When a surgical tool pushes on tissue, its shaft mustn't slide up into the tool head. Please design the stop for it. The shaft is a stainless tube, 10 mm outside and 8.4 mm bore, and may be drilled. It turns in a flanged ball bearing, 10 × 19 × 5, whose lower face is your datum. The inner ring is 12.2 mm across at that face; outside it lies a shield that stands still, set back 0.2 mm. With the tool fully in, a fixed guide comes within 7 mm of the datum. The carriage can push with 410 N at its peak. The stop turns with the shaft through a whole turn and must come off again, so that the shaft can be replaced. Fourteen a year.

A ring clamped by friction could creep under 410 N, so I lock this one positively. Two M3 screws with 2 mm dog points go in from opposite sides, and their points enter holes in the tube's wall, 0.7 mm deep. At the peak that is 410 / (2 × 2 × 0.7) = 146 MPa on the wall's edges and 65 MPa of shear in the points.

The ring is 16 mm across, which gives each screw 3 mm of thread, and 6 mm long, so 1 mm stays free above the guide. The screws sit 3 mm from the bearing.

Toward the bearing the ring steps down to 12.5 mm for half a millimetre. Only this step touches, on the inner ring, and the larger body stays off the shield and the outer ring.

The bore is 10.05 mm, an easy slide on the tube, with a lead-in at the far end. It is turned from 6061 bar and anodised black.

The part in CadQuery (millimetres):

```python
"""Shaft collar."""

import cadquery as cq

AXLE_COLLAR = 12.5
PLAY = 0.05
SET_AT = 3
SHAFT_D = 10

profile = [(SHAFT_D + PLAY, 0), (AXLE_COLLAR, 0), (AXLE_COLLAR, -0.5), (16, -0.5), (16, -5.5), (15, -6), (SHAFT_D + 0.6, -6), (SHAFT_D + PLAY, -5.7)]

collar = (
    cq.Workplane("XZ")
    .polyline([(d / 2, z) for d, z in profile])
    .close()
    .revolve(360, (0, 0, 0), (0, 1, 0))
    .cut(cq.Workplane("XZ").center(0, -SET_AT).circle(3 / 2).extrude(SHAFT_D, both=True))
)

result = collar
```
